We need the top cover of a mobile UV-C robot's base, 420 x 295 mm, 50 a year. It sits under strong UV-C and is wiped with disinfectant. Datum: its centre; x right, y rear.

It screws to the skirt with M4 at (0, ±137.5), (±120, ±137.5) and (±200, ±55). The skirt's faces slope outward by 15° below it. Please cover the top 30 mm of their corner seams. A gauge box on the front face reaches out to x = −142.

A lamp tower stands in the middle. Four M6 screws at (±28.3, ±28.3) clamp the deck between steel washers and two bars underneath, so it feels only pressure there. Two 8 mm guide pins pass at (7, ±35), and a 74 x 36 mm plug carrier passes at the centre. A gasket covers that area.

Also fit an emergency stop (22.3 mm hole) at (180, 116), a 6 mm toggle at (51, −121) and an M4 earth stud at (−176, −120).

UV-C and disinfectant rule out a plain plastic lid, and the tower's load goes straight through to the bars. A 1.5 mm sheet of DC01 steel is enough, laser-cut, folded and powder-coated.

Each corner gets two folded ears, which slope with the skirt and reach 35 mm below the deck's top. They cover the seams' upper ends, apart from the narrow gap between the two ears. Each begins 67 mm from the deck's corner and widens downward to 75 mm. On the front that ends it at x = −143, 1 mm short of the gauge box. Between the ears the deck's edge is set back 3.3 mm from the 420 x 295 mm outline. That is 1 mm behind the bends, and lets the ears fold without tearing the edge.

The guide pins have 8.6 mm holes, because they only need to find the way. The plug carrier's window is 75 x 37 mm, half a millimetre clear all round. The M6 holes are 6.6 mm. Every other hole is filled by its screw, stud or switch, so the top wipes clean.

The part in CadQuery (millimetres):

```python
"""Deck. Closed on top: the tower's gasket covers the way for its plug and the six holes round it."""

import math
import cadquery as cq

DECK_L = 420
DECK_W = 295
DECK_T = 1.5
LEAN = 15  # of all four faces, from upright
EAR_L = 67
EAR_H = 35
EAR_RELIEF = 1
DECK_SCREW_IN, LONG_DECK_SCREWS, SHORT_DECK_SCREWS = 10, (-120, 0, 120), (-55, 55)
STOP_AT = (180, 116)
STOP_HOLE = 22.3
TOGGLE_AT = (51, -121)
TOGGLE_D = 6
SIN, COS = (f(math.radians(LEAN)) for f in (math.sin, math.cos))
TOP_SETBACK = 2 * math.tan(math.radians(45 - LEAN / 2))  # in thicknesses
BOLT_CIRCLE = 80
BUSH = (30, 36)
BUSH_FLANGE_L = 74
GUIDE_AT = (7, 35)
GUIDE_D = 8
GUIDE_PLAY = {"foot plate": 0.3, "deck": 0.6}
DECK_EARTH = (-176, -120)
CLEAR = {3: 3.4, 4: 4.5, 5: 5.5, 6: 6.6}


def polar(r, angle):
    return r * math.cos(math.radians(angle)), r * math.sin(math.radians(angle))


def all_round(xs, ys, half_l, half_w):
    """Places along the front, rear, right and left edge."""
    return [(x, s * half_w) for s in (-1, 1) for x in xs] + [(s * half_l, y) for s in (1, -1) for y in ys]


DECK_HOLES = all_round(LONG_DECK_SCREWS, SHORT_DECK_SCREWS, DECK_L / 2 - DECK_SCREW_IN, DECK_W / 2 - DECK_SCREW_IN)
TOWER_HOLES = [polar(BOLT_CIRCLE / 2, angle) for angle in (225, 315, 45, 135)]
GUIDE_HOLES = [(GUIDE_AT[0], s * GUIDE_AT[1]) for s in (-1, 1)]


def ear(length, width):
    """One ear on the edge y = -width / 2 of a deck of that length, at its +X corner."""
    t = DECK_T
    start, bend, low = length / 2 - EAR_L, TOP_SETBACK * t, EAR_H / COS
    middle, foot = 135 - LEAN / 2, 180 - LEAN  # angles round the bend's axis

    # the bend, with an inside radius of one thickness; the origin is on its axis
    section = (
        cq.Workplane("YZ", origin=(start, bend - width / 2, -t))
        .moveTo(EAR_RELIEF, t)
        .lineTo(0, t)
        .threePointArc(polar(t, middle), polar(t, foot))
        .lineTo(*polar(2 * t, foot))
        .threePointArc(polar(2 * t, middle), (0, 2 * t))
        .lineTo(EAR_RELIEF, 2 * t)
        .close()
        .extrude(EAR_L - bend - EAR_RELIEF)
    )

    # X along the deck's edge, Z square out of the skirt's sloping face
    face = cq.Plane(origin=(0, -width / 2, t), xDir=(1, 0, 0), normal=(0, -COS, SIN))
    end = length / 2 - t
    outline = (
        cq.Workplane(face)
        .polyline([(start, -bend), (start, -low), (end + low * SIN, -low), (end + bend * SIN, -bend)])
        .close()
        .extrude(-t)
        .edges(cq.selectors.ParallelDirSelector(face.zDir))
        .edges("<Z")
        .fillet(2)
    )
    return section.union(outline)


inset = TOP_SETBACK * DECK_T + EAR_RELIEF
ears = (
    ear(DECK_L, DECK_W)
    .union(ear(DECK_W, DECK_L).mirror("YZ").rotate((0, 0, 0), (0, 0, 1), 90))
    .mirror("YZ", union=True)
    .mirror("XZ", union=True)
)

plate = cq.Workplane("XY").rect(DECK_L - 2 * inset, DECK_W - 2 * inset).extrude(DECK_T)
plate = plate.cut(
    cq.Workplane("XY").rect(BUSH_FLANGE_L + 1, BUSH[1] + 1).extrude(DECK_T).edges("|Z").fillet(3)
)
for places, d in ((DECK_HOLES, CLEAR[4]), (TOWER_HOLES, CLEAR[6]), (GUIDE_HOLES, GUIDE_D + GUIDE_PLAY["deck"]), ([DECK_EARTH], 4),
                  ([STOP_AT], STOP_HOLE), ([TOGGLE_AT], TOGGLE_D + 0.3)):
    plate = plate.cut(cq.Workplane("XY").pushPoints(places).circle(d / 2).extrude(DECK_T))

result = plate.union(ears)
```
